Design the rear casing of a toy's gear motor. Z runs back from the motor's front face along its axis.

The front casing, 23.9 mm across, ends at Z 7.8. Its 15.8 mm wide base plate runs on to the rear, underside at Y 9.9, rising to 10.3. It also sends back two ears on the −Y diagonals, each with a flat outside, 11.3 from the axis, up to Z 15, ending in hooks with barbs 22.5 across at Z 17.2. Two tenons, 2.1 wide at X ±5.3, Y 10.3 to 11.4, and a tongue 6 wide between them reach Z 47.8.

Inside go a ring gear, 21.85 across, to Z 19.3, then a motor can, 20 across, to Z 44.3 or slightly more, with a tail boss 10 across and 2 long. A flat lead of four 1.4 mm cores leaves at the rear under the plate and must not pull out.

Beams stand at X ±12.1 and a stop at Z 48. Worm thrust presses the casing on that stop with up to 66 N. 30,000 a year.

The casing has to hold a can of uncertain length, trap the lead and close without screws.

ABS is stiff enough and lets the hooks snap in. The shell is drawn along its axis, with one slide for the two hook windows. It narrows from 23.9 mm at the front to about 23.1 at the rear, inside the 24.2 mm between the beams.

The bore starts at 22 mm round the ring gear. Notches receive the ears. The windows begin at Z 17.05, 0.15 mm ahead of the barbs, so the hooks can drop in.

The can's tail boss sits in a ring 10.1 mm across. Three small ribs on it stand 0.3 mm high and crush when a can is longer.

The 1.2 mm end wall has two eyes for the tenons. Between them is a notch 6.2 mm wide whose floor lies 1.0 mm under the base plate: the 1.4 mm cores are squeezed by 0.4. The stop bears on this wall.

The model, in build123d:

```python
"""Motor shell."""

from math import radians, tan
from build123d import *

PITCH = 8
BEAM_T = 7.8
LEAD_IN = 0.3
DRAFT = 0.55
GAP = 0.1  # between moulded faces that lie together
SLOPE = tan(radians(DRAFT))
DOWNWARD = (Align.CENTER, Align.CENTER, Align.MAX)
CUT, KEEP = Mode.SUBTRACT, Mode.INTERSECT
SIDES = (1, -1)
MOTOR_D, MOTOR_L, SHELL_BORE, SHELL_END = 23.9, 47.8, 22, 1.2
BASE_W = 15.8
BASE_TOP = 13
BASE_INSIDE = 9.9
SHELL_MOUTH = 12  # the open side under the base plate
SHELL_FLOOR = MOTOR_L - SHELL_END
TENON_X = 5.3
TENON_W = 2.1
TENON_TOP = 11.4
EAR_FROM, HOOK_FROM, EAR_END, BARB_AT, HOOK_END = 4.2, 5.9, 15, 17.2, 19.1  # the hooks inside end ahead of the can
HOOK_SLACK = 0.15
FINE_FACE = 3
CARRIER_T = 1.4
BULKHEAD = 1.7
SLOW_STAGE = PITCH + CARRIER_T + GAP  # front faces of the two sets of planets
FAST_STAGE = SLOW_STAGE + FINE_FACE + CARRIER_T + 2 * GAP
END_FLOAT = 0.3
PINION_AT = FAST_STAGE + END_FLOAT
RING_END = PINION_AT + FINE_FACE + 2 * GAP
CAN_AT = RING_END + BULKHEAD
CAN_L = 25
CAN_TAIL = (10, 2)
CRUSH_RIB = 0.3  # three ribs on the can's seat give way to a longer can
POLES = 4
CORE_D, PINCH = 1.4, 0.4  # the motor casing squeezes the lead's sheath, so that no pull reaches the solder
LEAD_W, LEAD_ROOF = POLES * CORE_D + 2 * LEAD_IN, BASE_INSIDE + SLOPE * (SHELL_FLOOR - SHELL_END - BEAM_T)  # the notch where the lead leaves the motor


def cone(diameter, low, high, way):
    """A drafted round about Z, of that diameter at low; way 1 widens upward and -1 narrows."""
    return Solid.make_cone(diameter / 2, diameter / 2 + way * SLOPE * (high - low), high - low, Plane.XY.offset(low))


def claws(profile, stations):
    """A turned profile, kept on the two diagonals away from the base plate; stations: (distance from the middle planes, z)."""
    plan = [*stations, (MOTOR_D, stations[-1][1]), (MOTOR_D, stations[0][1])]
    with BuildPart() as pair:
        with BuildSketch(Plane.XZ):
            Polygon(*profile, align=None)
        revolve(axis=Axis.Z)
        with BuildSketch(Plane.XZ):
            Polygon(*plan, align=None)
        extrude(amount=MOTOR_D, both=True, mode=KEEP)
        with BuildSketch(Plane.ZY):
            Polygon(*[(z, -u) for u, z in plan], align=None)
        extrude(amount=MOTOR_D, both=True, mode=KEEP)
        mirror(about=Plane.YZ)
    return pair.part


def over_base(gap=0):
    """All that lies beyond the drafted inner face of the base plate, up to the shell's end wall."""
    with BuildPart() as room:
        with BuildSketch(Plane.YZ):
            Polygon((BASE_INSIDE - gap, BEAM_T), (MOTOR_D, BEAM_T), (MOTOR_D, SHELL_FLOOR), (LEAD_ROOF - gap, SHELL_FLOOR), (LEAD_ROOF - gap, SHELL_FLOOR - SHELL_END), align=None)
        extrude(amount=MOTOR_D, both=True)
    return room.part


def shell_room():
    """The inside of the motor shell with its open side, up to the end wall."""
    with BuildPart() as room:
        add(cone(SHELL_BORE, BEAM_T, SHELL_FLOOR, -1))
        with BuildSketch(Plane.XY.offset(BEAM_T)):
            Rectangle(SHELL_MOUTH, MOTOR_D, align=(Align.CENTER, Align.MIN))
        extrude(amount=SHELL_FLOOR - BEAM_T, taper=DRAFT)
    return room.part


def shell_cuts(low, high, stations):
    return claws([(PITCH, low), (MOTOR_D, low), (MOTOR_D, high), (PITCH, high)], stations)


def ear_notches():
    return shell_cuts(BEAM_T, EAR_END + GAP, [(EAR_FROM - 2 * GAP, BEAM_T), (HOOK_FROM - GAP, EAR_END + GAP)])


def barb_windows():
    low, high = BARB_AT - HOOK_SLACK, HOOK_END + GAP
    return shell_cuts(low, high, [(HOOK_FROM - GAP, low), (HOOK_FROM - GAP, high)])


seat, tail = CAN_AT + CAN_L + CRUSH_RIB, (CAN_TAIL[0] + GAP) / 2
with BuildPart() as shell:
    add(cone(MOTOR_D, BEAM_T, MOTOR_L, -1))
    with BuildSketch(Plane.XY.offset(BEAM_T)):
        Rectangle(BASE_W, BASE_TOP, align=(Align.CENTER, Align.MIN))
    extrude(amount=MOTOR_L - BEAM_T, taper=DRAFT)
    add(over_base(GAP / 2), mode=CUT)
    add(shell_room(), mode=CUT)
    with BuildSketch(Plane.XY.offset(SHELL_FLOOR)):  # seat for the motor's tail
        Circle(tail + SHELL_END)
        Circle(tail, mode=CUT)
    extrude(amount=seat - SHELL_FLOOR)
    with Locations((0, 0, seat)):
        with PolarLocations(tail + SHELL_END / 2, 3):
            Cone(CRUSH_RIB / 2, 1.5 * CRUSH_RIB, CRUSH_RIB, align=DOWNWARD)
    add(ear_notches(), mode=CUT)
    add(barb_windows(), mode=CUT)
    with BuildSketch(Plane.XY.offset(SHELL_FLOOR)):  # the lead's notch, between the eyes for the base plate's tenons
        with Locations((0, LEAD_ROOF - CORE_D + PINCH)):
            Rectangle(LEAD_W, BASE_TOP, align=(Align.CENTER, Align.MIN))
        with Locations(*[(side * TENON_X, TENON_TOP) for side in SIDES]):
            Rectangle(TENON_W + 2 * GAP, TENON_TOP - LEAD_ROOF + GAP / 2, align=(Align.CENTER, Align.MAX))
    extrude(amount=SHELL_END, mode=CUT)

result = shell.part
```
